Between a reducer's output and the robot arm that it swings there is a 16 mm gap, and this part fills it. Taking the reducer's output face as datum, that face is 84 mm across, with a 30 mm pilot standing 4 mm proud and six M8 threads on a 68 mm circle. A 6 mm dowel hole lies on the same circle, midway between two threads. The arm's face, 16 mm away, has the same hole pattern and a 30 mm recess 5 mm deep; long screws pass from the arm into the reducer. The joint turns the arm with up to 430 N m and is tilted by up to 412 N m when the turret brakes. The reducer's fixed ring lies 2 mm behind the datum. It works indoors, in dust, and 60 are made a year.

A round spacer clamped by through screws suits a lathe: both faces, the bore and the pilots are turned from bar, then the holes are drilled in a jig, and the dowel hole is reamed. I use 6061-T6 to keep the arm's root light.

Friction carries the torque. Six M8 screws at 17 kN each, with a coefficient of 0.15 at 34 mm radius, hold 520 N m against 430. Tilting adds 412 / (3 × 0.034) = 4 kN to the worst screw, well below its preload, so the joint stays closed.

The disc is 88 mm across and leaves 5.5 mm outside the 9 mm screw holes. One face has a 30.03 mm recess, 5 mm deep, for the reducer's pilot. The other has its own 29.98 mm pilot, 4 mm high, for the arm. A 20 mm bore saves weight. The through hole for the dowel is a press fit, so one pin clocks reducer, hub and arm.

CAD program (build123d, mm):

```python
"""Shoulder hub. Between the shoulder reducer and the upper arm, with a recess for the reducer's pilot at z = 0 and a pilot for the arm at the other side."""

import math
from build123d import *

ARM_HALF = 24
OUTPUT_Y = 40


def polar(length, angle):
    return length * math.cos(math.radians(angle)), length * math.sin(math.radians(angle))


def ring(d, count, start=0):
    return [polar(d / 2, start + 360 * k / count) for k in range(count)]


CLEAR = {3: 3.4, 4: 4.5, 5: 5.5, 6: 6.6, 8: 9, 10: 11}
WAVE_BOLTS = ring(68, 6)
OUTPUT_DOWEL = [polar(34, 30)]  # clocks a link on its reducer
TIGHT = 0.02  # press fit of the dowel
PILOT = 30
CENTRE = [(0, 0)]
AXES = {"x": Vector(1, 0, 0), "y": Vector(0, 1, 0), "z": Vector(0, 0, 1)}


def plane(axis, at):
    """Sketch coordinates are (y, z) across x, (x, z) across y and (x, y) across z."""
    return {"x": Plane.YZ.offset(at), "y": Plane.XZ.offset(-at), "z": Plane.XY.offset(at)}[axis]


def outline(points):
    """A closed outline; a third number rounds that corner."""
    with BuildSketch() as sketch:
        with BuildLine():
            Polyline([p[:2] for p in points], close=True)
        make_face()
        for x, y, radius in (p for p in points if len(p) > 2 and p[2]):
            fillet(sketch.vertices().sort_by_distance((x, y, 0))[0], radius)
    return sketch.sketch


def discs(points, d):
    with BuildSketch() as sketch:
        with Locations(*points):
            Circle(d / 2)
    return sketch.sketch


def pad(sketch, axis, start, end, mode=Mode.ADD):
    extrude(plane(axis, min(start, end)) * sketch, abs(end - start), dir=AXES[axis], mode=mode)


def cut(sketch, axis, start, end):
    pad(sketch, axis, start, end, Mode.SUBTRACT)


def drill(d, start, end, points=CENTRE, axis="z"):
    cut(discs(points, d), axis, start, end)


def turned(profile, mode=Mode.ADD):
    """Revolves (diameter, z) points about z."""
    revolve(Plane.XZ * outline([(p[0] / 2, *p[1:]) for p in profile]), Axis.Z, mode=mode)


high = OUTPUT_Y - ARM_HALF
with BuildPart() as part:
    turned([(20, 5), (PILOT + 0.03, 5), (PILOT + 0.03, 0.5), (PILOT + 1, 0), (87, 0), (88, 0.5), (88, high - 0.5), (87, high), (PILOT - 0.02, high), (PILOT - 0.02, high + 3.5), (PILOT - 1, high + 4), (20, high + 4)])
    drill(CLEAR[8], 0, high, WAVE_BOLTS)
    drill(6 - TIGHT, 0, high, OUTPUT_DOWEL)

result = part.part
```
